- Holds the home switch of a cutting machine's sliding beam.
- Datum: a flat carriage plate with two M4 threads, 28 apart, on a line parallel to the beam.
- Switch: M8 x 1 barrel, 35 long, held by two nuts 13 across flats and 4 thick. Its axis lies level, square to the beam, midway between the threads and 22 above the plate.
- Target: a steel block whose side passes 29 in front of the thread line. The switch's face must be set 1 mm from it.
- The beam's back is 28 in front of the thread line; electronics start 34 behind it.
- Only vibration and the cable load it. 300 a year.

A plain angle does this: a foot on the plate and an upright for the switch. I laser-cut it from 2 mm DC01, bend it once and zinc plate it.

The upright's front stands 16 mm ahead of the screws, which leaves 12 mm to the beam's back for the front nut and the end of the barrel. The 1 mm gap is set by running the two nuts along the thread, so the bracket needs no slots. The switch hole is 8.4, at 22 above the plate.

The upright is 32 high, 10 mm above the switch's axis, which backs the nuts fully. The foot is 24 deep and ends 8 mm behind the screws. At 40 wide it leaves 6 mm from each screw's centre to the edge. The screw holes are 4.5. The rear nut's lowest corner is 14.5 above the plate, well over the M4 heads, so both can be reached.

CAD program (OpenSCAD, mm):

```openscad
// Switch bracket. Its origin lies on the carriage plate, midway between the two threads and 16 in front of their line, at the upright's front face; +y points away from the beam.

$fn = 96;

SIDES = [-1, 1];
CLEAR_M4 = 4.5;
BASE_Z = 113;
PLATE_T = 12;
SENSOR_D = 8;
BASE_TOP = BASE_Z + PLATE_T;
X_SENSOR_Z = 147;
ANGLE_W = 40;
ANGLE_FOOT = 24;
ANGLE_H = 32;
ANGLE_SCREWS = [14, 16];
GUARD_T = 2;
eps = 0.01;

function arc(centre, r, from, to, steps = $fn / 4) =
    [for (i = [0 : steps]) let (a = from + (to - from) * i / steps)
        centre + r * [cos(a), sin(a)]];

// The section of folded sheet, with an inner radius of one thickness.
module folded(foot, height, t) {
    bend = [2 * t, 2 * t];
    polygon(concat(
        [[foot, 0], [foot, t]],
        arc(bend, t, 270, 180),
        [[t, height], [0, height]],
        arc(bend, 2 * t, 180, 270)
    ));
}

difference() {
    rotate([90, 0, 90])
        linear_extrude(ANGLE_W, center = true)
            folded(ANGLE_FOOT, ANGLE_H, GUARD_T);

    translate([0, -eps, X_SENSOR_Z - BASE_TOP])
        rotate([-90, 0, 0])
            cylinder(d = SENSOR_D + 0.4, h = GUARD_T + 2 * eps);

    for (s = SIDES)
        translate([s * ANGLE_SCREWS[0], ANGLE_SCREWS[1], -eps])
            cylinder(d = CLEAR_M4, h = GUARD_T + 2 * eps);
}
```
